Design the impeller of a coolant pump that must hold 4 m of head at 3,450 rpm, turning clockwise seen from above, in water-based coolant at 70 °C with fine chips. From the shaft's shoulder as datum, the chamber's roof is 2 mm above and its floor, with a 26 mm inlet, 13 mm below; the volute's wall comes as near as 28.7 mm to the axis, and leakage up the shaft hole in the roof should be kept low. The shaft's end is 9 mm in diameter and 8.7 mm long with a flat 3.6 mm from the axis, and takes an M4 screw with a 12 mm washer; torque reaches 0.35 N m in a jam and thrust 30 N, and 4,000 are made a year.

At 55 mm diameter the tip runs at 9.9 m/s, which at a head coefficient of 0.9 gives 0.9 × 9.9² / 19.6 = 4.5 m.

Glass-filled polypropylene stands up to coolant and moulds in one shot. The impeller is semi-open, so both sides pull straight off the tool and chips can be wiped out.

- Six backswept vanes, 8 mm high, end 0.6 mm above the floor.
- Six back vanes, 2.9 mm high and reaching 22 mm radius, lower the pressure at the shaft hole. They clear the roof by 1 mm.
- The hub is 9 mm long on an 8.7 mm seat, so the screw clamps plastic against the shoulder and not the washer against the shaft's end.
- The flat carries the torque. The bore fits closely at the shoulder and widens toward the screw for draft.

The part in CadQuery (millimetres):

```python
"""Impeller. Semi-open, with backswept vanes; z = 0 bears on the shaft's shoulder"""

from math import cos, radians, sin, tan
import cadquery as cq

SHOULDER_Z = -136
TIP_D = 9
TIP_FLAT = 3.6
HUB_L = 9
IMPELLER_D, VANES, VANE_H, VANE_GAP, SHROUD_T = 55, 6, 8, 0.6, 2.5
BACK_VANE_R, BACK_VANE_H = 22, 2.9  # back vanes keep the pressure off the shaft's hole
BOTTOM_Z = -152
COVER_FLOOR = 3
SHROUD_Z = BOTTOM_Z + COVER_FLOOR + VANE_GAP + VANE_H - SHOULDER_Z


def polar(r, angle):
    return r * cos(radians(angle)), r * sin(radians(angle))


def bore_section(draft):
    """The bore's outline with its driving flat, grown by the draft."""
    return (
        cq.Sketch()
        .circle(TIP_D / 2 + draft)
        .push([(TIP_FLAT + draft + TIP_D / 2, 0)])
        .rect(TIP_D, TIP_D, mode="s")
    )


r, back = IMPELLER_D / 2, SHROUD_Z + SHROUD_T
impeller = (
    cq.Workplane("XZ")
    .polyline([(0, 0), (7.4, 0), (7.5, back), (r - 0.1, back), (r, SHROUD_Z), (7.5, SHROUD_Z), (7.2, -HUB_L), (0, -HUB_L)])
    .close()
    .revolve(360, (0, 0), (0, 1))
    .edges("%CIRCLE")
    .edges(cq.selectors.RadiusNthSelector(2))  # the hub's corners with the shroud
    .fillet(1)
)

vane = (
    cq.Workplane("XY", origin=(0, 0, SHROUD_Z))
    .moveTo(*polar(12, 0))
    .threePointArc(polar(19, 17), polar(r - 1.3, 29))
    .offset2D(2.2 / 2)
    .extrude(-VANE_H, taper=1)
)
for i in range(VANES):
    impeller = impeller.union(vane.rotate((0, 0, 0), (0, 0, 1), i * 360 / VANES))

back_vanes = (
    cq.Workplane("XY", origin=(0, 0, back))
    .polarArray(BACK_VANE_R - 6, -15, 360, VANES)
    .slot2D(12, 1.6)
    .extrude(BACK_VANE_H, taper=1)
)
impeller = impeller.union(back_vanes)

# the bore with its driving flat is a push fit at the shoulder, and has its draft toward the screw
bore = (
    cq.Workplane("XY")
    .placeSketch(
        bore_section(0),
        bore_section(HUB_L * tan(radians(0.5))).moved(cq.Location((0, 0, -HUB_L))),
    )
    .loft()
)

result = impeller.cut(bore)
```
